- Joins a servo motor to a strain-wave gear in a robot's rotary head and centres one on the other.
- Datum: common axis, top of the gear case z = 0.
- The gear's fixed ring, 40 across, stands 3 above z = 0. Its screw heads reach z = 5.5.
- Motor flange at z = 22, 40 square: pilot 30 x 2.5, two M4 on a 46 circle at opposite corners. A wave generator 26.7 across goes in with its shaft.
- Four M3 ties at x, y = ±21 pass through the gear case into a housing. Its threads start at z = −26 and are 9.5 deep.
- A cover stands at |x| = 26, and a flat spine at y = 25.8.
- Grease must stay in; the motor joint has a 30 x 1 O-ring. A 40 x 1 O-ring lies round the gear's ring, in a step 0.75 deep in the gear case's top, and this part's underside squeezes it.
- The motor weighs 0.3 kg, peak torque 0.5 N m. 400 a year.

Concentricity is the point of this part. The 30 mm motor pilot and the 40 mm ring seat are therefore bored from below in one clamping. At 400 a year I mill it from 6061-T6 plate, 51 square and 22 thick. At 51.6 square it would have no room at the spine: its back would lie at y = 25.8 too, and the play in the ties' holes can turn its corners out by a further 0.15 mm, which would hold the head off the spine. At 51 square the gap is 0.3 mm, and 0.15 mm of it is left when the part has turned. The gear case is 51.6 square on the same ties, so I ask its designer to bring it down to 51 as well.

The 30 mm bore goes right through, so the 26.7 mm wave generator passes in with the motor. The ring's seat is 6.5 deep: 3 for the ring, and room for its screw heads with 1 mm to spare. Its lead-in is 0.2 mm and opens to 40.4 mm at the underside, 0.3 mm inside the middle of the gear case's O-ring. A lead-in of 0.5 mm would open to 41 mm, that middle itself, so that only the outer half of the O-ring would have a flat face over it.

On top, a step 0.75 deep round the bore squeezes the 1 mm O-ring under the motor's flange. The two M4 threads are 8.2 deep.

The ties' heads are sunk 6.5, clear of the motor's flange. From there a 50 mm screw reaches z = −34.5, which gives 8.5 mm of thread in the housing.

The model, in build123d:

```python
"""R motor adapter. Here z counts from the underside of the head's bearing housing: the gear case's top, z = 0 in the brief, is at z = 61."""

import math
from dataclasses import dataclass, replace
from build123d import *

RIGHT = (1, 0, 0)
AFT = (0, 1, 0)
UP = (0, 0, 1)
DOWN = (0, 0, -1)
SIDES = (-1, 1)
HANGING = (Align.CENTER, Align.CENTER, Align.MAX)
PITCH = {2.5: 0.45, 3: 0.5, 4: 0.7, 5: 0.8, 6: 1}
CLEARANCE = {2.5: 2.9, 3: 3.4, 4: 4.5, 5: 5.5, 6: 6.6}
COUNTERBORE = {3: (6, 3.5), 4: (8, 4.5), 5: (10, 5.5)}
DOWEL_SLOT = 1  # one dowel of each pair enters a slot, this much longer than wide
LEAD_IN = 0.2  # the ring's seat opens to 40.4, inside the middle of the gear case's O-ring
REAM_STOCK = 0.2


@dataclass(frozen=True)
class Motor:
    """An AC servo with absolute encoder, to catalogue sizes"""
    name: str
    size: float
    case: float
    flange: float
    shaft: tuple  # diameter, length
    pilot: tuple  # diameter, height
    circle: float
    screw: float
    torque: float
    grams: float
    brake: float = 0


MOTOR_100 = Motor("AC servo motor 200 V 100 W", 40, 52.5, 5, (8, 25), (30, 2.5), 46, 4, 0.318, 400)
MOTOR_50 = replace(MOTOR_100, name="AC servo motor 200 V 50 W, sealed shaft,", case=40.5, torque=0.159, grams=300)
R_HALF = 25.8  # to the spine's face
SPINE_GAP = 0.3  # this part stands back from there by this, and is as much smaller on its other sides
O_RING = (1, 0.75, 1.4)  # cord, and its groove's depth and width
R_BASE, R_CASE, R_ADAPTER = 35, 26, 22
R_TIES = 21
R_SPLINE = (40, 28, 7, 35, 4)  # size 11 strain-wave gear: outside, teeth, width, bolt circle, seat depth


@dataclass(frozen=True)
class Holes:
    """Like holes in one face. kind: through, clinch, stud, tap, tap through, ream, ream through, jig ream, slot, slot through, flat or seat."""
    name: str
    kind: str
    d: float
    depth: float
    spots: list
    out: tuple
    sink: tuple = None  # counterbore: diameter, depth
    pitch: float = 0
    way: tuple = None  # along a slot

    @property
    def lead(self):
        return self.pitch or PITCH[self.d]


def named(*groups):
    return {g.name: g for g in groups}


def oblong(width):
    with BuildSketch() as sketch:
        SlotCenterToCenter(DOWEL_SLOT, width)
    return sketch.sketch


def facing(point, out, side=None):
    """A place at point whose z looks along out."""
    return Location(Plane(origin=point, z_dir=out, x_dir=side or (AFT if abs(out[0]) > 0.9 else RIGHT)))


def drill(groups):
    """Cuts holes into the part being built. A thread stands at its major diameter, with the tap drill two pitches deeper."""
    for g in groups.values():
        if g.way:
            mouth = Plane(origin=g.spots[0], x_dir=g.way, z_dir=g.out)
            extrude(mouth * oblong(g.d), -g.depth, mode=Mode.SUBTRACT)
            extrude(mouth.offset(-LEAD_IN) * oblong(g.d), LEAD_IN, taper=-45, mode=Mode.SUBTRACT)
            continue
        with Locations(*[facing(p, g.out) for p in g.spots]):
            Cylinder(g.d / 2, g.depth, align=HANGING, mode=Mode.SUBTRACT)
            if g.kind == "tap":
                Cylinder((g.d - g.lead) / 2, g.depth + 2 * g.lead, align=HANGING, mode=Mode.SUBTRACT)
            if g.kind == "ream":
                Cylinder((g.d - REAM_STOCK) / 2, g.depth + 1, align=HANGING, mode=Mode.SUBTRACT)
            if g.kind == "jig ream":
                with Locations((0, 0, -g.depth)):
                    Cone(0, (g.d - REAM_STOCK) / 2, 0.3 * (g.d - REAM_STOCK), align=HANGING, mode=Mode.SUBTRACT)
            if g.kind == "seat" or "ream" in g.kind:
                Cone(g.d / 2, g.d / 2 + LEAD_IN, LEAD_IN, align=HANGING, mode=Mode.SUBTRACT)
            if g.sink:
                Cylinder(g.sink[0] / 2, g.sink[1], align=HANGING, mode=Mode.SUBTRACT)


def window(x0, x1, y0, y1, radius=0, mode=Mode.ADD):
    """A rectangle between two corners, in the sketch being built."""
    with Locations(((x0 + x1) / 2, (y0 + y1) / 2)):
        if radius:
            RectangleRounded(abs(x1 - x0), abs(y1 - y0), radius, mode=mode)
        else:
            Rectangle(abs(x1 - x0), abs(y1 - y0), mode=mode)


def panel(x0, x1, y0, y1, radius=0):
    with BuildSketch() as sketch:
        window(x0, x1, y0, y1, radius)
    return sketch.sketch


def rising(section, start, end, taper=0, mode=Mode.ADD):
    """Extrudes a plan from z = start to z = end."""
    extrude(Plane.XY.offset(start) * section, abs(end - start), dir=UP if end > start else DOWN, taper=taper, mode=mode)


def corners(half):
    return [(s * half, t * half) for s in SIDES for t in SIDES]


def circle_of(diameter, angles):
    return [(diameter / 2 * math.cos(math.radians(a)), diameter / 2 * math.sin(math.radians(a))) for a in angles]


def motor_pattern(motor):
    return circle_of(motor.circle, (45, 135, 225, 315) if motor.size > 50 else (45, 225))


R_CASE_TOP = R_BASE + R_CASE
R_MOTOR_AT = R_CASE_TOP + R_ADAPTER


def r_square(half=R_HALF):
    return panel(-half, half, -half, half, 3)


def ring_groove(bore, z):
    """A step round a pilot's bore, for the O-ring that seals the joint."""
    return Holes("O-ring", "flat", bore + 2 * O_RING[2], O_RING[1], [(0, 0, z)], UP)


def r_adapter_holes():
    return named(
        Holes("motor pilot", "seat", MOTOR_50.pilot[0], R_ADAPTER, [(0, 0, R_CASE_TOP)], DOWN),
        Holes("spline seat", "seat", R_SPLINE[0], 6.5, [(0, 0, R_CASE_TOP)], DOWN), ring_groove(MOTOR_50.pilot[0], R_MOTOR_AT),
        Holes("motor", "tap", 4, 8.2, [(x, -y, R_MOTOR_AT) for x, y in motor_pattern(MOTOR_50)], UP),
        Holes("ties", "through", CLEARANCE[3], R_ADAPTER, [(x, y, R_MOTOR_AT) for x, y in corners(R_TIES)], UP, (COUNTERBORE[3][0], 6.5)))


with BuildPart() as part:
    rising(r_square(R_HALF - SPINE_GAP), R_CASE_TOP, R_MOTOR_AT)
    drill(r_adapter_holes())

result = part.part
```
